- Hand-operated latch that holds a pool robot's cover on its tray. This is the hand whose rim rises 10° toward the clockwise side, seen from above.
- Datum: the rim's outer surface, x outward; z from the pool floor.
- Turns on a pin Ø2.5 × 35 at x = −5.8, z = 57.5. Two tray lugs, each 3.6 wide, hold the pin 8.7 either side of the middle; its ends lie in grooves in the recess's side walls.
- The tray's recess is 30 wide, its back wall at x = −10.4.
- Catches on a pocket floor in the cover at z = 82.5, behind a bead 0.35 high at x = −3.6 to −4.7, which slopes down to the floor at x = −6.1.
- Must swing out about 60° to free the cover.
- Load: 14 N when the full robot is lifted, 28 N if only two of the four bear.
- Wet, chlorinated, sunlit; opened daily by thumb.
- 100,000 a year.

The latch has to flex over a bead every day while wet, so I choose acetal, moulded in one piece. It must be a UV-stabilised copolymer grade: plain acetal chalks and cracks in sunlight, and the homopolymer is attacked by chlorine. The plate is 28 mm wide and about 2.7 mm thick in the middle, with a curved face. It springs above a thicker root, and that lets the hook ride over the 0.35 mm bead.

At 28 N the hook is loaded some 6.5 mm behind the plate's middle. That is 180 N mm, or about 7 MPa in the plate.

Two ears take the pin outside the lugs with about 0.25 mm beside them, and short collars centre the latch in its recess. The 2.7 mm bore turns freely on the pin.

The top edge slopes 10° with the rim, which is why the latch is handed; everything else is symmetrical. Slides form the throat under the hook and the pin holes.

CAD program (FreeCAD, mm):

```python
"""Left latch."""

import math
import FreeCAD as App
import Part
from FreeCAD import Vector

DRAFT = 0.7  # degrees, on moulded walls, ribs and bosses
LATCH_W = 28
LATCH_ROOM = 30
LATCH_FOOT, LATCH_CREASE, LATCH_TOP, LATCH_SLOPE = 50.5, 72.5, 91, 10
LATCH_FACE = 0.6
LATCH_BACK = -2.1
LATCH_HEEL = -2.85
LATCH_PIVOT_X = -5.8
LATCH_PIVOT_Z = 57.5
LATCH_PIN_D = 2.5
LATCH_COLLAR_D = 4.8
POCKET_Z = 82.5
POCKET_EDGE = -3.6
LATCH_ROOT = LATCH_PIVOT_Z + 4


def tan(degrees):
    return math.tan(math.radians(degrees))


def polygon(points):
    """A closed wire through the points."""
    return Part.makePolygon(points + points[:1])


def post(d, root, tip, draft=DRAFT):
    """A boss, pin or hole: d across at its root, and narrower by the draft at its tip."""
    return Part.makeCone(d / 2, d / 2 - abs(tip - root) * tan(draft), tip - root, Vector(0, 0, root))


def latch_throat():
    """The hollow under the hook, wider toward both sides."""
    sections = []
    for y in (-LATCH_W / 2, 0, LATCH_W / 2):
        grow = abs(y) * tan(DRAFT)
        bevel = grow * tan(22.5)  # shift of the corners at the 45 degree face
        sections.append(polygon([
            Vector(LATCH_BACK - 0.2 + grow, y, POCKET_Z - 0.5 - grow),
            Vector(LATCH_BACK - 0.2 + grow, y, POCKET_Z + 1.5 + grow),
            Vector(-5 - bevel, y, POCKET_Z + 1.5 + grow),
            Vector(-6.4 - grow, y, POCKET_Z + 0.1 + bevel),
            Vector(-6.4 - grow, y, POCKET_Z - 0.5 - grow),
        ]))
    return Part.makeLoft(sections, True, True)


def latch_ear(y):
    """An ear beside the plate, narrower by the draft at its tip."""
    length = LATCH_HEEL + 3.4 - LATCH_PIVOT_X
    root = LATCH_HEEL + 0.5
    sections = []
    for x, inset in ((root, 0), (root - length, length * tan(DRAFT))):
        w, h = 2.9 / 2 - inset, 6 / 2 - inset
        sections.append(polygon([
            Vector(x, y - w, LATCH_PIVOT_Z - h),
            Vector(x, y + w, LATCH_PIVOT_Z - h),
            Vector(x, y + w, LATCH_PIVOT_Z + h),
            Vector(x, y - w, LATCH_PIVOT_Z + h),
        ]))
    return Part.makeLoft(sections, True, True)


def make_latch_right():
    half = LATCH_W / 2
    sections = []
    for z, face in ((LATCH_FOOT, LATCH_FACE - 1), (LATCH_CREASE, LATCH_FACE), (LATCH_TOP + 4, LATCH_FACE - 0.3)):
        start, end = Vector(face - 0.7, -half, z), Vector(face - 0.7, half, z)
        front = Part.Arc(start, Vector(face, 0, z), end).toShape()
        sides = Part.makePolygon([end, Vector(-12, half - 0.2, z), Vector(-12, 0.2 - half, z), start])
        sections.append(Part.Wire([front] + sides.Edges))
    blank = Part.makeLoft(sections, True, True)

    front_view = Part.Face(polygon([
        Vector(2, -half, LATCH_FOOT),
        Vector(2, half, LATCH_FOOT),
        Vector(2, half, LATCH_TOP + half * tan(LATCH_SLOPE)),
        Vector(2, -half, LATCH_TOP - half * tan(LATCH_SLOPE)),
    ])).extrude(Vector(-15, 0, 0))
    front_view = front_view.makeFillet(1.2, [e for e in front_view.Edges if e.BoundBox.XLength > 14])
    blank = blank.common(front_view)

    # plate, hook, and the ridge that lands on the cover
    start, end = Vector(LATCH_BACK, -LATCH_W, POCKET_Z + 5), Vector(-9.6, -LATCH_W, POCKET_Z + 2.6)
    back = Part.Arc(start, Vector(-5.6, -LATCH_W, POCKET_Z + 3.4), end).toShape()
    outline = Part.makePolygon([end] + [Vector(x, -LATCH_W, z) for x, z in (
        (-10, POCKET_Z + 1), (-8.2, POCKET_Z + 0.05), (POCKET_EDGE + 0.1, POCKET_Z),
        (POCKET_EDGE + 0.1, POCKET_Z - 2), (LATCH_BACK, POCKET_Z - 3),
        (LATCH_BACK, LATCH_ROOT + 3), (LATCH_HEEL, LATCH_ROOT), (LATCH_HEEL, LATCH_FOOT - 1),
        (3, LATCH_FOOT - 1), (3, LATCH_TOP + 5), (LATCH_BACK, LATCH_TOP + 5),
    )] + [start])
    latch = Part.Face(Part.Wire([back] + outline.Edges)).extrude(Vector(0, 2 * LATCH_W, 0))
    latch = latch.common(blank).cut(latch_throat())

    # ears
    latch = latch.multiFuse([latch_ear(1.8 - half), latch_ear(half - 1.8)]).removeSplitter()
    tips = [e for e in latch.Edges
            if -9.5 < e.CenterOfMass.x < -8.5 and LATCH_FOOT < e.CenterOfMass.z < LATCH_CREASE
            and e.BoundBox.YLength > 1 and e.BoundBox.ZLength < 0.01]
    latch = latch.makeFillet(2.5, tips)

    # collars beside the plate
    pivot = Vector(LATCH_PIVOT_X, 0, LATCH_PIVOT_Z)
    collar = post(LATCH_COLLAR_D, half - 1, LATCH_ROOM / 2 - 0.3)
    collars = [collar.rotated(Vector(0, 0, 0), Vector(1, 0, 0), a).translated(pivot) for a in (-90, 90)]
    latch = latch.multiFuse(collars).removeSplitter()

    pin_hole = Part.makeCylinder(LATCH_PIN_D / 2 + 0.1, LATCH_ROOM,
                                 pivot - Vector(0, LATCH_ROOM / 2, 0), Vector(0, 1, 0))
    return latch.cut(pin_hole)


result = make_latch_right().mirror(Vector(0, 0, 0), Vector(0, 1, 0))
Part.show(result)
```
